What the driver holds when unlocking a steering wheel lock: the handle on a flat metal key. Take y = 0 at the key's shoulder, which stops against the lock's face; the handle must not touch that face.

The metal tang is 14 mm wide, 2 mm thick and 16 mm long from the shoulder, with a 4 mm hole at y = 9. One face has a groove 3 mm wide and 0.5 mm deep, centred 1 mm off the tang's middle, which runs up from the blade to a round end at y = 3.5. Two such keys hang on one split ring, 25 mm across, of two turns of 1 mm wire, and must swing freely on it. Fingers may twist with up to 1 N·m. The key lives in pockets and in hot or frosty cars. There are two keys to a lock, so 200,000 handles a year.

At 200,000 a year the handle is injection moulded over the tang, in PVC. Plastic fills the 4 mm hole and pins the two together, so there is nothing to assemble.

It is a rounded shield about 29 mm wide. At that width 1 N·m takes only some 35 N from finger and thumb. It starts at y = 0.8, clear of the lock's face, and ends at y = 31.

The thickness is 5.5 mm, which leaves 1.75 mm of plastic on each side of the tang. Both faces are sunk by 0.5 mm under an arched band, and 1.25 mm still covers the metal there. The edges are rounded by 1.5 mm for the pocket.

The eye is a slot 11 × 4.5 mm, wide enough for the ring's double wire to swing. It sits at y = 23.5, with about 5 mm of plastic between it and the tang and as much above it.

The model, in CadQuery:

```python
"""Key head."""

import cadquery as cq

blade_t = 2
ward_x = -2.5
ward_w = 3
ward_to = 2
ward_depth = 0.5
tang_w, tang_l, anchor_d, anchor_y = 14, 16, 4, 9
bow_from, bow_h, bow_w, bow_t, eye_y, eye_l, eye_w = 0.8, 31, 29, 5.5, 23.5, 11, 4.5
bow_foot, bow_wide_y, band_w, sunk = 22, 21.5, 6, 0.5


def make_key_tang():
    """The blade's end in the head; the shoulder is at y = 0."""
    tang = (
        cq.Workplane("XY", origin=(0, tang_l / 2, 0))
        .box(tang_w, tang_l, blade_t)
        .edges("|Z")
        .fillet(1)
    )
    anchor = (
        cq.Workplane("XY", origin=(0, anchor_y, -blade_t))
        .circle(anchor_d / 2)
        .extrude(2 * blade_t)
    )
    ward = (
        cq.Workplane("XY", origin=(ward_x + ward_w / 2, 0, blade_t / 2 - ward_depth))
        .slot2D(2 * ward_to + ward_w, ward_w, 90)
        .extrude(2 * ward_depth)
    )
    return tang.cut(anchor).cut(ward)


def key_bow():
    """The head's outside: a shield with an eye, sunk on both sides under an arched band."""
    half_w = bow_w / 2 + 0.5
    arch_rise = bow_h - bow_wide_y
    arch_r = (half_w**2 + arch_rise**2) / (2 * arch_rise)

    shield = (
        cq.Sketch()
        .segment((-half_w, bow_wide_y), (-bow_foot / 2, bow_from))
        .segment((bow_foot / 2, bow_from))
        .segment((half_w, bow_wide_y))
        .arc((half_w, bow_wide_y), (0, bow_h), (-half_w, bow_wide_y))
        .assemble()
        .vertices()
        .fillet(4.5)
        .reset()
        .push([(0, eye_y)])
        .slot(eye_l - eye_w, eye_w, mode="s")
        .reset()
    )
    bow = (
        cq.Workplane("XY", origin=(0, 0, -bow_t / 2))
        .placeSketch(shield)
        .extrude(bow_t)
        .faces("|Z")
        .edges()
        .fillet(1.5)
    )
    recess = (
        cq.Workplane("XY", origin=(0, bow_h - arch_r, bow_t / 2 - sunk))
        .circle(arch_r - band_w)
        .extrude(2 * sunk)
    )
    return bow.cut(recess).cut(recess.mirror("XY"))


outside = key_bow()
insert = make_key_tang()

result = outside.cut(insert)
```
